Needed: 200,000 a year of the part that insulates the upper half of a motor core from its coils. A second one covers the lower half. Heights are from the core's upper face.

- Core: 12 mm high, four teeth 6 mm wide. Slots run from radius 9 mm to flat tooth shoes 18.4 mm from the axis, with corners cut at radius 20 and mouths of 2.6 mm.
- Each tooth has a notch of 0.5 mm radius in its shoe, 5 mm to one side; use it to prevent wrong fitting.
- Coils: 110 turns of 0.4 mm wire a tooth, built up 3.5 mm, at about 105 °C.
- A steel rotor cup turns above, its floor at 6.3 mm. When pushed down it must stop within 0.5 to 1 mm, clear of the coils, under 250 N.
- Rivet-like heads hang 0.9 mm from that floor inside radius 8.5 mm.
- Magnet outside: radius 22 mm.
- UL 94 V-0.

Thin walls, heat and the V-0 rating lead to PBT-GF30 V0, injection moulded.

An end plate 0.95 mm thick covers the core out to radius 20.8 mm, clear of the magnet. From it, liners reach 5.7 mm down the slots with 0.1 mm of play. Two such parts leave 0.6 mm between their tips, so both plates can seat on the steel. The liners are drafted, and their mouths stay open for winding.

The coils rise to 4.45 mm. Guards 5 mm high and 16 mm wide hold them in on the outside. Inside stands a closed collar, 5.5 mm high: the rotor cup meets it after 0.8 mm, still 1 mm above the wire. Its top has about 56 mm², so 250 N makes 4.5 MPa. Its bore of 17.8 mm passes round the turning heads.

Four ribs of 0.4 mm radius, 3 mm long, enter the core's notches. On a core turned over they meet steel.

The model, in CadQuery:

```python
"""Upper insulator."""

from math import radians, tan
import cadquery as cq

DRAFT = 1
SHEETS = 24
SHEET_T = 0.5
TEETH, TOOTH_W, BACK_R, SHOE_X, SHOE_R, MOUTH, SLOT_FILLET = 4, 6, 9, 18.4, 20, 2.6, 0.5
NOTCH_Y, NOTCH_R, NOTCH_RIB_L = -5, 0.5, 3  # on one side of each tooth: the insulators fit the pack only the right way up
LINER, PLAY, LINER_GAP, PLATE_R, GUARD_H, GUARD_W = 0.95, 0.1, 0.6, 20.8, 5, 16
COLLAR_H = 5.5  # 1 mm over the coils: pushed in by 0.8 mm, the yoke stops on it
STACK_H = SHEETS * SHEET_T
SLOPE = tan(radians(DRAFT))


def slot(inset):
    """One winding slot, inset from the steel."""
    side = TOOTH_W / 2 + inset
    far = SHOE_X - inset
    middle = (side + far) / 2
    sketch = (
        cq.Sketch()
        .push([(middle, middle)])
        .rect(far - side, far - side)
        .reset()
        .circle(SHOE_R - inset, mode="i")
        .circle(BACK_R + inset, mode="s")
    )
    if inset < SLOT_FILLET:
        sketch = sketch.vertices().fillet(SLOT_FILLET).reset()
    return sketch


def slot_loft(inset, end_inset, depth):
    end = slot(end_inset).moved(cq.Location(cq.Vector(0, 0, -depth)))
    return cq.Workplane().placeSketch(slot(inset), end).loft()


def mouths():
    return cq.Workplane().polarArray(SHOE_R + 1, 180 / TEETH, 360, TEETH).rect(8, MOUTH)


def notches(r):
    x, y = SHOE_X, NOTCH_Y
    return cq.Workplane().pushPoints([(x, y), (-y, x), (-x, -y), (y, -x)]).circle(r)


def make_insulator():
    """From the stack's end face."""
    inner, depth = PLAY + LINER, (STACK_H - LINER_GAP) / 2
    thinning = depth * SLOPE * 0.6
    liner = slot_loft(PLAY, PLAY + thinning, depth).cut(slot_loft(inner, inner - thinning, depth))

    # end plate
    former = cq.Workplane().circle(PLATE_R).circle(BACK_R - 0.1).extrude(LINER)
    opening = cq.Workplane().placeSketch(slot(inner)).extrude(LINER)
    for k in range(TEETH):
        former = former.cut(opening.rotate((0, 0, 0), (0, 0, 1), k * 360 / TEETH))
    for k in range(TEETH):
        former = former.union(liner.rotate((0, 0, 0), (0, 0, 1), k * 360 / TEETH))
    former = former.union(notches(NOTCH_R - PLAY).extrude(-NOTCH_RIB_L))

    # collar inside the coils
    draft = COLLAR_H * tan(radians(DRAFT / 2))
    collar = (
        cq.Workplane("XZ")
        .polyline([
            (BACK_R - 0.1, 0),
            (BACK_R + LINER, 0),
            (BACK_R + LINER - draft, COLLAR_H),
            (BACK_R - 0.1 + draft, COLLAR_H),
        ])
        .close()
        .revolve(360, (0, 0, 0), (0, 1, 0))
    )

    # guards outside them
    guards = (
        cq.Workplane()
        .polarArray(SHOE_X - LINER, 0, 360, TEETH)
        .rect(LINER + 0.2, GUARD_W, centered=(False, True))
        .extrude(GUARD_H, taper=DRAFT / 2)
    )
    return (
        former.union(collar)
        .union(guards)
        .cut(mouths().extrude(LINER))
        .cut(mouths().extrude(-(depth + 1), taper=-DRAFT))
    )


result = make_insulator()
```
